- Twelve a year are needed.
- Function: behind the calf of an ankle exoskeleton, it ties the two upright struts together and holds the block in which the drive cable's sheath ends.
- Datum: middle of the face toward the block; x forward, y across, z up.
- Sheath block: bears on the plane x = 0, with M5 screws from behind at y = ±13.5, z = 0.
- Struts: 4 mm carbon plates, whose flat inner faces pass through x = 4.3, y = ±41.0 and spread apart forward at 10° a side. Each has M5 clearance holes at z = −20 and z = 30, square to its face.
- Load: the sheath pushes down along a line about 9 mm behind the datum plane, with 830 N at peak and 1,000 N in a drive fault.
- It must also stop the struts from racking.
- Worn on the leg in a dry room; keep it light.

Four strut screws and two block screws have to be joined with little metal. An X does this: its arms run from the block straight to the strut screws. Their 50 mm spacing in height resists racking and the tilt from the offset push.

The bar is 10 mm thick, and its arms are about 12 mm wide or more at their roots. In a fault each arm carries about 250 N over some 20 mm: 5 N·m / 240 mm³ = 21 MPa. The push also acts 13 mm behind the strut screws, and this tilt of 13 N·m, taken over their 50 mm spacing on two sides, bends each arm fore and aft with 130 N: 2.6 N·m / 200 mm³ = 13 MPa. The sum of 34 MPa is low for 6061-T6, so a stronger alloy is not needed. The profile is milled from one side, with generous radii in the notches.

The end faces are then milled at 10° to lie flat on the struts. Their M5 holes are square to those faces, with 9.5 mm of thread. The two block holes are tapped right through the 10 mm thickness. Anodising separates the aluminium from the struts.

The part in build123d (millimetres):

```python
"""Calf crossbar."""

import math
from build123d import *

ANKLE_Z = 111
EYE_X = -110
SIDE_Y = 60  # the middle of each ankle joint, foot strut and toe lug
LATERAL, MEDIAL = SIDES = (-1, 1)
TAPER = 10  # each shank strut closes in toward the heel
PLATE = 4  # carbon struts, sold within 0.2
PITCH = {2: 0.4, 2.5: 0.45, 3: 0.5, 4: 0.7, 5: 0.8, 6: 1}
TIP_DEPTH = 4.5
BAR_U, BAR_V = -98, 187
BAR_SCREW_Z = (-20, 30)
FORK_SEAT = 12
TIP_Z = FORK_SEAT + TIP_DEPTH
BAR_T = 10
BAR_OUTLINE = [(0, -9, 25), (28, -25.5, 8), (43, -25.5, 0), (43, -15, 0), (11, -6, 9), (40, 24.5, 6), (43, 24.5, 0), (43, 36, 0), (29, 36, 4), (0, 7, 15)]
BAR_THREAD, BAR_DRILL = 9.5, 11
BLOCK_SCREW_Y = 13.5
BAR_Z = ANKLE_Z + TIP_Z + BAR_V
BLOCK_FRONT = 9.5
BAR_X = EYE_X + BLOCK_FRONT


def outline(corners):
    """A face from corners (x, y, radius)."""
    with BuildSketch() as sketch:
        with BuildLine():
            FilletPolyline([c[:2] for c in corners], radius=[c[2] for c in corners], close=True)
        make_face()
    face = sketch.face()
    return face if face.normal_at().Z > 0 else -face


def both_sides(corners):
    """Corners on one side, from the middle line back to it, with their mirror images."""
    return corners + [(-a, b, r) for a, b, r in reversed(corners) if a]


def facing(point, way):
    """A place at point with its z along way."""
    return Location(Plane(origin=point, z_dir=way))


def strut_axes(side):
    """The directions along a shank strut and outward from it."""
    cos, sin = math.cos(math.radians(TAPER)), math.sin(math.radians(TAPER))
    return Vector(cos, side * sin, 0), Vector(-sin, side * cos, 0)


def on_strut(side, u, v, out=0):
    """The point u along, v up and out from the middle of a shank strut."""
    along, outward = strut_axes(side)
    return Vector(0, side * SIDE_Y, ANKLE_Z + TIP_Z + v) + along * u + outward * out


def bar_seat(side, z):
    """Where a strut screw enters the crossbar, in the crossbar's frame."""
    return on_strut(side, BAR_U, BAR_V + z, -PLATE / 2) - Vector(BAR_X, 0, BAR_Z)


def hole(place, diameter, depth):
    """Sinks a flat-ended hole from place into the piece being built."""
    with Locations(place):
        Cylinder(diameter / 2, depth, align=(Align.CENTER, Align.CENTER, Align.MAX), mode=Mode.SUBTRACT)


def tapped_hole(place, size, thread, drilled):
    hole(place, size, thread)
    hole(place, size - PITCH[size], drilled)


with BuildPart() as bar:
    extrude(Plane.YZ * outline(both_sides(BAR_OUTLINE)), BAR_T)
    for side in SIDES:
        outward = strut_axes(side)[1]
        split(bisect_by=Plane(bar_seat(side, 0), z_dir=outward), keep=Keep.BOTTOM)
        for z in BAR_SCREW_Z:
            tapped_hole(facing(bar_seat(side, z), outward), 5, BAR_THREAD, BAR_DRILL)
        hole(facing((0, side * BLOCK_SCREW_Y, 0), (-1, 0, 0)), 5, BAR_T)

result = bar.part
```
